The folding arm of a small drone turns between two cheeks, and this is the lower one, 60,000 a year of this hand. From the hinge axis, with x outward, y along the folded arm and z = 0 at the underside of the arm's 6.8 mm radius knuckle, it meets the upper cheek at z -0.2; there it finds a 2.8 mm spigot down to z -1 with a 1.4 mm thread-forming screw at (-6.2, -6.2), and a slot of 1 x 4.2 mm, 1.9 mm deep, at (-8.05, 10.7). It seats a steel cam at z -1.7, 7.72 mm across with two lugs 2 mm wide and 10.4 mm over both, and the head of a 3 mm hinge pin, 4.8 mm across, at z -2.6; the cam pushes down with up to 78 N and must not turn, a hard landing puts about 160 N sideways on the hinge, and nothing may hang below z -6.

The side load decides the material: glass-filled nylon, injection moulded. The screw alone would leave the cheek free to shift in its clearance hole, so the spigot enters a 2.86 mm socket and a tongue of 0.9 x 4 mm stands up into the slot at the far end. If each takes half of the 160 N, the tongue shears at 80 / 3.6 = 22 MPa.

The cam drops into a 7.76 mm bore with a cross slot for its lugs, which stops it turning. Between cam and pin head 0.9 mm of nylon remains. The 78 N shears it round the head at 78 / (π x 4.8 x 0.9) = 6 MPa.

The outline reaches x 6.9, just past the knuckle, and the underside lies at z -3.6 with a 0.4 mm chamfer. Behind the hinge a pocket leaves a 1.1 mm floor, so that the thick end doesn't sink.

The model, in build123d:

```python
"""Shoulder cap A."""

from functools import cache
from math import cos, radians, sin, tan
from build123d import *

CUT = Mode.SUBTRACT
WALL = 1.1
DRAFT = 1.0
SMALL_CLEAR = 1.6
SMALL_HEAD_ROOM = 3.0
PIN_PLAY = 0.15  # of a steel pin in a moulded hole
SHOULDER_OUT, SHOULDER_FRONT, SHOULDER_SWEEP, SHOULDER_BACK = 6.1, 6.9, 14, 15
CAP_TOP, CAP_BOTTOM, CAP_IN, CAP_OUT, CAP_BACK = -0.2, -3.6, -8.5, 6.9, 13
CAP_SCREW, CAP_SEAT_Z, CAP_SPIGOT_D, CAP_SPIGOT_Z = (-6.2, -6.2), -2.3, 2.8, -1
TONGUE = (0.9, 4, 1.6)
TONGUE_Y = 10.7
PIN_D = 3
PIN_HEAD_D = 4.8
PIN_SEAT_Z = -2.6
SOCKET_D = 7.8
JOURNAL_PLAY = 0.08
CAM_SEAT_Z = -1.7
CAM_LUGS = (10.4, 2)


def slope(angle):
    return tan(radians(angle))


def oblong(wide, long, r, z=0, x=0, y=0):
    """A rectangle with round corners, lying at height z."""
    frame = Wire.make_rect(wide, long)
    return (frame.fillet_2d(r, frame.vertices()) if r > 0 else frame).moved(Location((x, y, z)))


def post(d, z0, z1, draft=DRAFT, mode=Mode.ADD):
    """A round boss or cored hole at each active location: d across at z0, narrowing toward z1."""
    high, base = abs(z1 - z0), Plane((0, 0, z0), z_dir=(0, 0, z1 - z0))
    add(Solid.make_cone(d / 2, d / 2 - high * slope(draft), high, base) if draft else Solid.make_cylinder(d / 2, high, base), mode=mode)


def pad(wide, long, z0, z1, r=0.0, draft=DRAFT, mode=Mode.ADD):
    """A rib, pad or pocket at each active location: wide by long at z0, narrowing toward z1."""
    less = abs(z1 - z0) * slope(draft)
    add(Solid.make_loft([oblong(wide, long, r, z0), oblong(wide - 2 * less, long - 2 * less, r and r - less, z1)], ruled=True), mode=mode)


def shoulder_outline(z, inset=0.0, out=SHOULDER_OUT, back=SHOULDER_BACK, inner=-10.5):
    """A shoulder in plan: a swept front, a round corner about the hinge, a flat side and a small corner behind."""
    front = lambda x: (x * sin(radians(SHOULDER_SWEEP)) - SHOULDER_FRONT + inset) / cos(radians(SHOULDER_SWEEP))
    x, y = out - inset, back - inset
    outline = Wire.make_polygon([(inner, front(inner), z), (x, front(x), z), (x, y, z), (inner, y, z)])
    for radius, pick in ((6.2, min), (3.6, max)):
        outline = outline.fillet_2d(max(radius - 0.6 * inset, 1), [pick((v for v in outline.vertices() if abs(v.X - x) < 1e-6), key=lambda v: v.Y)])
    return outline


@cache
def make_shoulder_cap():
    """The lower cheek of a shoulder: it keys the fixed cam and carries the head of the hinge pin. The spigot at its screw and a tongue at its far end hold it against the hinge's side load."""
    outline = lambda z, inset: shoulder_outline(z, inset, CAP_OUT, CAP_BACK, CAP_IN + inset)
    with BuildPart() as cap:
        add(Solid.make_loft([outline(CAP_BOTTOM, 0.12), outline(CAP_TOP, 0)], ruled=True))
        chamfer(cap.faces().sort_by(Axis.Z)[0].edges(), 0.4)
        with Locations((-0.6, 8.5)):
            pad(12, 6.4, CAP_TOP, CAP_BOTTOM + WALL, 2, mode=CUT)
        with Locations((CAP_IN + TONGUE[0] / 2, TONGUE_Y)):
            pad(*TONGUE[:2], CAP_TOP, CAP_TOP + TONGUE[2], draft=2)
        post(SOCKET_D - JOURNAL_PLAY / 2, CAP_TOP, CAM_SEAT_Z, 0, CUT)
        pad(CAM_LUGS[0] + 0.3, CAM_LUGS[1] + 0.04, CAP_TOP, CAM_SEAT_Z, draft=0, mode=CUT)
        post(PIN_HEAD_D + 0.4, CAP_BOTTOM, PIN_SEAT_Z, DRAFT, CUT)
        post(PIN_D + PIN_PLAY, CAP_BOTTOM, 0, 0, CUT)
        with Locations(CAP_SCREW):
            post(SMALL_HEAD_ROOM, CAP_BOTTOM, CAP_SEAT_Z, DRAFT, CUT)
            post(CAP_SPIGOT_D + 0.06, CAP_TOP, CAP_SPIGOT_Z - 0.1, 2, CUT)
            post(SMALL_CLEAR, CAP_BOTTOM, 0, 0, CUT)
    return cap.part


result = make_shoulder_cap()
```
